At the tip of a crane's I-beam, a pair of these keeps the hoist's trolley from running off, one on each side of the 4.4 mm web, each taking a push of 2 kN along the beam, centred 16 mm out from the web. The space between the flanges is 108 mm high and 29.6 mm deep, the 60 mm wheels roll on the lower flange, and two M10 bolts with 20 mm washers pass through both pieces and the web, 56 mm apart about mid-height and 17 mm from the beam's end. The cranes work indoors, and 600 pieces a year are wanted.

A short length of angle does this with one saw cut and two holes: one leg lies on the web, and the other stands across the wheel's path. S235 angle of 38.1 x 31.75 x 4.76 mm is strong enough. The round wheel touches the standing leg only at the height of its centre. Spread at 45° over the 11 mm to the corner, the push bends a strip 22 mm high. Elastically that gives 2 kN x 11 mm / 83 mm³ = 265 MPa, over the steel's 235 MPa, so the surface there may yield a little at the full push. With the strip's plastic modulus it is 2 kN x 11 mm / 125 mm³ = 176 MPa, so the leg holds.

The piece is 92 mm long, so it fits between the flanges with 8 mm above and below and covers the wheel's centre at 30 mm. The standing leg reaches 2 mm past the flange's edge and meets the full width of the wheel.

The 11 mm holes are 21 mm from the wheel-side face, which clears the washers from the standing leg. They lie evenly about mid-height, so the same piece serves both sides of the web when turned over. Zinc plating protects it.

CAD program (build123d, mm):

```python
"""End stop."""

from build123d import *

STOP_LEG = 38.1  # on the web
STOP_OUT = 31.75
STOP_T = 4.76
STOP_H = 92
STOP_HOLE = 11  # ISO 273, medium
STOP_PITCH = 56
STOP_EDGE = 17  # bolts to the tip

with BuildPart() as stop:
    with BuildSketch():
        Rectangle(STOP_LEG, STOP_T, align=Align.MIN)
        Rectangle(STOP_T, STOP_OUT, align=Align.MIN)
    extrude(amount=STOP_H / 2, both=True)
    with Locations(Plane.XZ * Pos(STOP_LEG - STOP_EDGE, 0)):
        with GridLocations(0, STOP_PITCH, 1, 2):
            Hole(STOP_HOLE / 2)

result = stop.part
```
